This plate closes the steel frame of a mobile robot and carries its arm. 40 a year. Datum: the arm's vertical axis, x along the vehicle.

- Arm foot, 210 mm round: M12 bolts from below at (±45, ±78), 8 mm pins at (0, ±95). Tilting moment 310 N·m.
- Under the foot hangs a 194 × 112 mm motor plate, centred at (6, 0), with 6 mm of foam round it, to be squeezed by a quarter.
- Stop post: M10 at (−118, ±60), pulling up to 6 kN each.
- Posts below, 40 mm square, at x = −130, 200 and 730, y = ±302.
- Hood and deck stand on 14 M5 spacers; two optical links hang from M4 screws.

The electrics are on a shelf and floor underneath. Every screw there, with heads up to 13 mm, must stay reachable from above with a straight driver, and the wiring by hand.

A flat plate welded to six posts needs no bends: S235, laser-cut, 920 × 644 × 12 mm, which covers all the posts.

The 12 mm of thickness give the stop post's M10 screws their thread. Each shears over about π × 10 × 12 × 0.6 = 226 mm², so 6 kN gives 27 MPa. No nuts are needed underneath.

The arm's opening is 203 × 121 mm: the plate's size plus 4.5 mm of squeezed foam all round. Bolt holes are 13.5 mm. The pin holes are 7.98 mm for a press fit and are made in a jig with the small holes, because a laser edge isn't accurate enough to locate the arm.

Four windows of 120 × 220 mm let a hand in to the wiring. Wherever a screw below isn't under a window or the arm's opening, a 16 mm hole lets its head and the driver pass.

The model, in build123d:

```python
"""Top plate. A hole or window lies over every screw of the shelf and the floor."""

import math
from collections import namedtuple
from build123d import *

CUT = Mode.SUBTRACT
CLEAR = {2: 2.4, 3: 3.4, 4: 4.5, 5: 5.5, 6: 6.6, 8: 9, 10: 11, 12: 13.5}
DRILL_POINT = 140
DOWEL_PRESS = 0.02
MIDDLE = 300
WINDOW_X = (-46, 128)
FRAME_HALF = 322
FLOOR_Z = 130
FLOOR_PLATE = (1140, 8)
SHELF_Z = 420
SHELF = (900, 5)
TOP_PLATE = (920, 12)
DRIVER_HOLE = 16
TRACK = 480
DECK_X = 422
DECK_Y = 161
DECK_SCREWS = [(x, y) for x in (-80, 80) for y in (-130, 130)]
HOOD_SCREWS = [(232, -26), (232, 26)]
HOOD_RESTS = [(x, y) for x in (-130, 740) for y in (-250, 250)]
LINK_EAR = 28
Unit = namedtuple("Unit", "length width height z places grams bought")
ON_FLOOR, ON_SHELF, EAR = FLOOR_Z + FLOOR_PLATE[1], SHELF_Z + SHELF[1], 16
ARM_CONNECTOR = "connector bar with eight keyed push-pull plugs 19 mm, 12 poles each, 500 V 16 A"
UNITS = {  # the vehicle's electrics
    "Battery": Unit(240, 420, 200, ON_FLOOR, [(560, 0)], 26000, "LiFePO4 battery 48 V 50 Ah with BMS, protection, thermistor, enable input and fused charging port"),
    "Blower": Unit(130, 130, 120, ON_FLOOR, [(0, -190)], 1400, "blower 24 V 30 W with ULPA filter"),
    "Floor camera": Unit(70, 70, 50, ON_FLOOR, [(130, 0)], 220, "floor code camera 24 V 6 W with its own light, position to 0.2 mm"),
    "Main fuse": Unit(80, 70, 50, ON_SHELF, [(675, -200)], 250, "covered fuse holder 58 V with 80 A fuse"),
    "Contactor": Unit(60, 70, 70, ON_SHELF, [(660, -74), (660, 44)], 430, "safety contactor 48 V 100 A, coil 24 V"),
    "Precharge relay": Unit(60, 60, 45, ON_SHELF, [(530, 215)], 180, "precharge relay 48 V with resistor 22 ohm 50 W, coil 24 V"),
    "Fuse block": Unit(80, 70, 50, ON_SHELF, [(660, 160)], 300, "fuse block 58 V with fuses 30 A, 30 A and 15 A, and a negative bar"),
    "Arm supply": Unit(130, 160, 65, ON_SHELF, [(510, -140)], 2600, "isolating bidirectional DC converter 48 V to 300 V 2500 W"),
    "Insulation monitor": Unit(70, 90, 70, ON_SHELF, [(200, -190)], 350, "insulation monitor 300 V DC with a 16 A fuse in each pole"),
    "Control supply": Unit(100, 120, 45, ON_SHELF, [(510, 70)], 800, "DC converter 48 V to 24 V 360 W with five fused outputs"),
    "Wheel amplifier": Unit(80, 70, 35, ON_SHELF, [(375, -200), (375, 200)], 400, "wheel drive 48 V 30 A, brake output 24 V, safe stop 1, safe speed and safe torque off"),
    "Safety controller": Unit(90, 110, 70, ON_SHELF, [(385, 0)], 500, "safety controller 24 V, two channels, safe outputs 2 A with delay, safe speed and position of the tool"),
    "Computer": Unit(110, 170, 60, ON_SHELF, [(215, 0)], 1800, "vehicle and arm computer 24 V 60 W with radio"),
    "Servo amplifier": Unit(40, 120, 130, ON_SHELF, [(-110 + 46 * i, 190) for i in range(6)], 900, "servo drive 300 V 750 W 17 A peak, brake output 24 V, safe stop 1, safe speed, safe position and safe torque off"),
    "Arm socket": Unit(170, 60, 40, ON_SHELF, [(0, 0)], 500, ARM_CONNECTOR),
    "Release supply": Unit(90, 130, 80, ON_SHELF, [(-95, -190)], 1700, "DC UPS 24 V 3 A with a 1.3 Ah lead battery of its own, fuse and second input"),
    "Brake relays": Unit(70, 120, 45, ON_SHELF, [(100, -190)], 280, "relay module 24 V, eight two-pole changeover relays 2 A"),
}
TOP_WINDOWS, TOP_WINDOW = [(422, -161), (422, 161), (655, -161), (655, 161)], (120, 220, 20)
ARM_HOLE = (203, 121, 12.5, (6, 0))
BASE_BOLTS = [(x, y) for x in (-45, 45) for y in (-78, 78)]
BASE_DOWELS = [(0, -95), (0, 95)]
BASE_DOWEL = 8
STOP_R = 118
STOP_SCREW = 60


def tan(angle):
    return math.tan(math.radians(angle))


def on(frame, points, z=0):
    """Places on a face, with z pointing out of it."""
    return [frame * Pos(x, y, z) for x, y in points]


HERE = Location()
FLIP = Rot(180, 0, 0)
FRONT = Rot(90, 0, 0)


def oblong(width, height, r=0, at=(0, 0)):
    with BuildSketch() as outline:
        with Locations(at):
            if 2 * r >= min(width, height):
                SlotOverall(max(width, height), min(width, height), rotation=90 * (height > width))
            else:
                RectangleRounded(width, height, r) if r else Rectangle(width, height)
    return outline.sketch


def polygon(points):
    """Corners are (x, y) or (x, y, radius)."""
    corners = [p[:2] for p in points]
    if sum(a[0] * b[1] - b[0] * a[1] for a, b in zip(corners, corners[1:] + corners[:1])) < 0:
        corners.reverse()
    with BuildSketch() as outline:
        Polygon(*corners, align=None)
        for x, y, r in (p for p in points if len(p) == 3):
            fillet(outline.vertices().sort_by_distance((x, y, 0))[0], r)
    return outline.sketch


def chamfered(profile):
    """A lathe profile (r, z), in which corners given as (r, z, chamfer) are broken."""
    points = []
    for before, corner, after in zip(profile[-1:] + profile[:-1], profile, profile[1:] + profile[:1]):
        for other in (before, after) if len(corner) == 3 else ():
            share = corner[2] / math.dist(corner[:2], other[:2])
            points.append(tuple(a + (b - a) * share for a, b in zip(corner[:2], other[:2])))
        points += [corner] * (len(corner) == 2)
    return points


def prism(outline, z0, z1, mode=Mode.ADD, draft=0, frame=HERE):
    frame = frame * Pos(0, 0, z0)
    if z1 < z0:
        frame, outline = frame * FLIP, Sketch([-face for face in (FLIP * outline).faces()])
    return extrude(frame * outline, abs(z1 - z0), taper=draft, mode=mode)


def turned(profile, mode=Mode.ADD, frame=HERE):
    return revolve(frame * FRONT * polygon(chamfered(profile)), Axis(frame.position, frame.z_axis.direction), mode=mode)


def sink(places, profile):
    """Cuts one round shape at each place."""
    with BuildPart() as cutter:
        turned([(0, profile[0][1]), *profile, (0, profile[-1][1])] if profile[-1][0] else [(0, profile[0][1]), *profile])
    add([place * cutter.part for place in places], mode=CUT)


def drill(places, d, depth, blind=False, point=DRILL_POINT):
    sink(places, [(d / 2, 0), (d / 2, -depth)] + [(0, -depth - d / 2 / tan(point / 2))] * blind)


def plate(outline, thick, holes=()):
    """A flat blank with through holes, given as (points, diameter)."""
    with BuildPart() as blank:
        prism(outline, 0, thick)
        for points, d in holes:
            drill(on(HERE, points, thick), d, thick)
    return blank.part


DECKS = [Pos(DECK_X, side * DECK_Y, 0) for side in (-1, 1)]
WHEEL_FOOT = [(x, z) for x in (-45, 45) for z in (-60, -120)]
WHEEL_SCREWS = [(MIDDLE + x, side * (TRACK / 2 + z)) for side in (-1, 1) for x, z in WHEEL_FOOT]
LINK_Y = -FRAME_HALF + 15
LINK_SCREWS = [(x + dx, LINK_Y) for x in WINDOW_X for dx in (-LINK_EAR, LINK_EAR)]
SPACERS = [tuple((deck * Pos(*p)).position)[:2] for deck in DECKS for p in DECK_SCREWS] + HOOD_SCREWS + HOOD_RESTS
STOP_SCREWS = [(-STOP_R, side * STOP_SCREW) for side in (-1, 1)]


def ears(unit):
    return [(x, y + side * (unit.width + EAR) / 2) for x, y in unit.places for side in (-1, 1)]


def unit_holes(z):
    return [point for unit in UNITS.values() if unit.z == z for point in ears(unit)]


length, thick = TOP_PLATE
with BuildPart() as top:
    add(plate(oblong(length, 2 * FRAME_HALF, 8, (MIDDLE, 0)), thick, [(BASE_BOLTS, CLEAR[12]), (BASE_DOWELS, BASE_DOWEL - DOWEL_PRESS), (SPACERS, 5), (LINK_SCREWS, 4), (STOP_SCREWS, 10)]))
    drill(on(HERE, WHEEL_SCREWS + unit_holes(ON_FLOOR) + unit_holes(ON_SHELF), thick), DRIVER_HOLE, thick)
    prism(oblong(*ARM_HOLE), 0, thick, CUT)
    for point in TOP_WINDOWS:
        prism(oblong(*TOP_WINDOW, point), 0, thick, CUT)

result = top.part
```
